This beam spans a laminated glass cutter under the table, carrying the anvil on top and a tool carriage hung below. It ends at two steel end plates, with 4680 between them. Distances from the cut line: the beam may occupy 130 to 340. The anvil plate is held on the flat top by M6 screws in two rows, at 169.6 and 293.6, and at 245, 745, 1245 and 1745 to either side of the middle. On the underside, steel bars 31.75 wide, centred at 159.6 and 303.6, carry the carriage's rails on poured resin that levels them, with a third bar for the rack between them. A clamp presses down on the anvil with 7.5 kN, spread over the middle 3920 of the length, on a line 90 from the cut. The next table props the anvil's back edge, but don't count on it. The carriage weighs about 11 kg. We build 60 a year and cannot mill anything this long.

The clamp's line lies ahead of the beam, so the beam is twisted as well as bent. A closed tube resists both. I choose S235 box tube of 203.2 x 152.4 x 6.35, sawn to 4680.

With the tube at 130 to 333.2, the clamp acts 142 mm from its axis. Taken as pinned at the ends and unpropped, it sags W(8L³ - 4Lc² + c³)/384EI = 3.4 mm at about 24 MPa, where c is the clamp's 3920; with rigid ends it is 0.7 mm. Stiffness therefore governs, not strength.

The width also suits the underside. The outer rail bars reach 87.9 from the middle, and the flat between the rounded corners reaches 88.9, so each bar has full support.

The top has 16 M6 threads, drilled and tapped in a jig. The 6.35 wall gives them six turns. Even if the front row alone kept the clamp from tipping the anvil, each screw would see only 7480 x 53 / 27 / 8 = 1.8 kN. Nothing on the tube needs milling.

CAD program (build123d, mm):

```python
"""Lower beam.

The origin is in the middle of the tube, 231.6 from the cut line; x runs along the tube, y away from the cut line, and z is up.
"""

from build123d import *

UP = (0, 0, 1)
DOWN = (0, 0, -1)
ON_BASE = (Align.CENTER, Align.CENTER, Align.MIN)
SIDES = (-1, 1)


def grid(xs, ys, *rest):
    return [(x, y, *rest) for x in xs for y in ys]


def row(count, pitch, middle=0):
    return [middle + (k - (count - 1) / 2) * pitch for k in range(count)]


def box_tube(w, h, wall):
    return {"type": "box", "w": w, "h": h, "wall": wall, "r": 2 * wall}


HALF = 2000
BEAM_HALF = HALF + 340
THROAT = 130
MAIN_BEAM = box_tube(203.2, 152.4, 6.35)
MAIN_Y = THROAT + MAIN_BEAM["w"] / 2
PLATE_L = HALF - 10  # the anvil is two plates of this length, end to end
PLATE_SCREWS = row(4, 500)
ANVIL_SCREW_YS = row(2, 124, MAIN_Y)


def at(origin, z=UP, x=None):
    return Plane(origin, x_dir=x, z_dir=z).location


def moved(points, dx=0, dy=0):
    return [(x + dx, y + dy) for x, y in points]


def lifted(points, z):
    return [(x, y, z) for x, y in points]


def section(stock):
    """A stock section across X, w along Y and h along Z."""
    kind = stock["type"]
    with BuildSketch(Plane.YZ) as shape:
        if kind == "box":
            RectangleRounded(stock["w"], stock["h"], stock["r"])
            RectangleRounded(stock["w"] - 2 * stock["wall"], stock["h"] - 2 * stock["wall"], stock["r"] - stock["wall"], mode=Mode.SUBTRACT)
        elif kind == "rect":
            RectangleRounded(stock["w"], stock["h"], stock["r"]) if "r" in stock else Rectangle(stock["w"], stock["h"])
        elif kind in ("round", "tube"):
            Circle(stock["d"] / 2)
            if kind == "tube":
                Circle(stock["d"] / 2 - stock["wall"], mode=Mode.SUBTRACT)
        elif kind == "angle":
            Rectangle(stock["w"], stock["wall"], align=Align.MIN)
            Rectangle(stock["wall"], stock["h"], align=Align.MIN)
        elif kind == "channel":
            Rectangle(stock["w"], stock["h"], align=(Align.CENTER, Align.MIN))
            with Locations((0, stock["wall"])):
                Rectangle(stock["w"] - 2 * stock["wall"], stock["h"], align=(Align.CENTER, Align.MIN), mode=Mode.SUBTRACT)
        else:
            Polygon(*stock["outline"], align=None)
    return shape.sketch


def boss(spots, d, height, way=UP, mode=Mode.ADD):
    with Locations(*[at(p, way) for p in spots]):
        Cylinder(d / 2, height, align=ON_BASE, mode=mode)


def drill(spots, d, depth, way=UP):
    boss(spots, d, depth, way, Mode.SUBTRACT)


def plate_screws(ys):
    return [(s * PLATE_L / 2 + x, y) for s in SIDES for x, y in grid(PLATE_SCREWS, ys)]


with BuildPart() as beam:
    extrude(section(MAIN_BEAM), amount=BEAM_HALF, both=True)
    drill(lifted(moved(plate_screws(ANVIL_SCREW_YS), 0, -MAIN_Y), MAIN_BEAM["h"] / 2), 6, MAIN_BEAM["wall"], DOWN)

result = beam.part
```
